A servo drive counts its turns with three small gears round the motor shaft. The frame holds them in mesh, behind the brake. Dimensions start at the brake's rear face, z = 0; angles run from x with y up.

- Brake body: 46 mm outside; the frame must centre on it.
- Pinion on the motor shaft: 20 teeth, module 0.5, 11 mm across, teeth from z = 3 to 6.
- Wheels of 20.5, 21.5 and 22.5 mm outside, standing on z = 3, at radius 14.75 mm and 90°, 15.25 mm and 210°, 15.75 mm and 330°.
- Each wheel turns on a hardened pin, 2.5 m6 x 6, which stands 3.5 mm clear of z = 3.
- A flat cover plate lies at z = 6.5.
- Three M3 screws on a 38 mm circle at 30°, 150° and 270° pass through to the brake.
- The surrounding room is 59 x 61 mm.
- 300 a year; tooth forces are negligible.

Mesh depends on how truly the pins sit round the motor shaft. The frame therefore takes its centre straight from the brake: a 2 mm skirt, bored to 46 mm, slips over the brake body.

It is turned from 6061-T6 to 57 mm outside, which leaves 1 mm a side in the narrower direction. Then the pockets and pin holes are milled and bored in one setting, so their spacing does not depend on re-clamping. Their place round the shaft does, as the skirt opens to the other side and the part is turned over in between. The 12 mm centre bore is therefore turned in one clamping with the skirt's bore, and the pin holes are set out from it once it is dialled in.

Each pocket is 23.5 mm across and 3.5 mm deep. That leaves 0.5 mm round the largest wheel and still 1 mm of outer wall. The pockets open into the 12 mm centre bore, where wheels and pinion meet.

The floor is 3 mm thick, so each pin has 2.5 mm of hold in a 2.48 mm hole and does not reach the brake. Three 3.4 mm holes pass the screws.

CAD program (build123d, mm):

```python
"""Encoder frame."""

import math
from build123d import *

EDGE = 0.3  # lead-in and edge break
CLEARANCE = {3: 3.4, 4: 4.5}
THIRDS = (0, 120, 240)
BRAKE_D = 46
BRAKE_PCD = 38
BRAKE_TURN, POST_TURN = 90, 30  # angles of the first wheel, and of the first screw through the frame
COUNT_MODULE = 0.5
PINION_TEETH = 20
WHEEL_TEETH = (39, 41, 43)
FRAME_D = 57
FRAME_SKIRT = 2
FRAME_FLOOR = 3
FRAME_POCKET = 3.5
FRAME_BORE = 12
WHEEL_ROOM_D = 23.5
AXLE_SEAT_D = 2.48
WHEEL_PLACES = [(COUNT_MODULE * (PINION_TEETH + teeth) / 2, BRAKE_TURN + turn) for teeth, turn in zip(WHEEL_TEETH, THIRDS)]  # radius, angle


def polar(r, angle):
    return r * math.cos(math.radians(angle)), r * math.sin(math.radians(angle))


def turned(start, outside, inside=(), edge=EDGE):
    """Outer and inner line (d, z) of a turned piece, from its steps (d, z where it ends[, edge break]); d may be the two ends of a cone."""
    lines = []
    for steps, way in ((outside, 1), (inside, -1)):
        line, z = [], start
        for k, (d, end, *own) in enumerate(steps):
            c = own[0] if own else edge
            if isinstance(d, tuple):
                line += [(d[0], z), (d[1], end)]
            else:
                ends = []
                for other, at, inward in ((k - 1, z, 1), (k + 1, end, -1)):
                    beside = steps[other][0] if 0 <= other < len(steps) else d - way * 100
                    drop = way * (d - (beside[inward > 0] if isinstance(beside, tuple) else beside)) / 2
                    size = min(c, drop / 2)
                    ends.append([(d - way * 2 * size, at), (d, at + inward * size)][::inward] if size > 0 else [(d, at)])
                line += ends[0] + ends[1]
            z = end
        lines.append([p for k, p in enumerate(line) if not k or p != line[k - 1]])
    return lines


def half_section(profile):
    outer, inner = profile
    with BuildSketch(Plane.XZ) as sketch:
        Polygon(*[(d / 2, z) for d, z in outer + (inner or [(0, outer[0][1]), (0, outer[-1][1])])[::-1]], align=None)
    return sketch.sketch


BRAKE_HOLES, POST_HOLES = ([polar(BRAKE_PCD / 2, first + turn) for turn in THIRDS] for first in (BRAKE_TURN, POST_TURN))
FRAME_L = FRAME_FLOOR + FRAME_POCKET
ENCODER_FRAME = turned(-FRAME_SKIRT, [(FRAME_D, FRAME_L)], [(BRAKE_D, 0), (FRAME_BORE, FRAME_L, 0)])
AXLE_HOLES = [polar(*place) for place in WHEEL_PLACES]

with BuildPart() as frame:
    revolve(half_section(ENCODER_FRAME), Axis.Z)
    with Locations(*[(x, y, FRAME_L) for x, y in AXLE_HOLES]):
        CounterBoreHole(AXLE_SEAT_D / 2, WHEEL_ROOM_D / 2, FRAME_POCKET)
    with Locations(*POST_HOLES):
        Hole(CLEARANCE[3] / 2)

result = frame.part
```
